This is the running wheel at the rear end of a sprayer's rubber track, fixed round the middle of a steel hub of 55 mm outside diameter that has its own bearings. The track's two rows of guide teeth leave 22 mm between them, with holes 32 mm long and 19 mm wide every 60 mm along the middle, and its top run should lie level with a front sprocket of 200 mm root diameter on the same axis height. At peak pull the track loads the wheel with 5.7 kN, in mud and grit, and the yearly need is 600.

A level top run fixes the diameter at 200 mm, the same as the sprocket's root. The thickness is 15 mm, which leaves 3.5 mm to the guide teeth on each side, so the track can wander a little without climbing.

The rim is narrower than the track's holes, so it rolls from one steel link to the next. Across a 32 mm hole a 200 mm circle dips only 1.3 mm, which is acceptable at walking pace.

I laser cut the disc from S235 plate with a 55.4 mm bore, slip it over the hub and weld it. Five 44 mm holes on a 126 mm circle take out 0.9 kg. They leave 15 mm of rim and spokes 30 mm wide. One spoke alone would carry 5.7 kN at 13 MPa.

The model, in CadQuery:

```python
"""Idler disc."""

import cadquery as cq

IDLER_D = 200
HUB_D = 55
DISC_T, IDLER_HOLE, IDLER_HOLES, IDLER_PCD = 15, 44, 5, 126

result = (
    cq.Workplane("XY")
    .circle(IDLER_D / 2)
    .circle((HUB_D + 0.4) / 2)
    .polarArray(IDLER_PCD / 2, 0, 360, IDLER_HOLES)
    .circle(IDLER_HOLE / 2)
    .extrude(DISC_T)
)
```
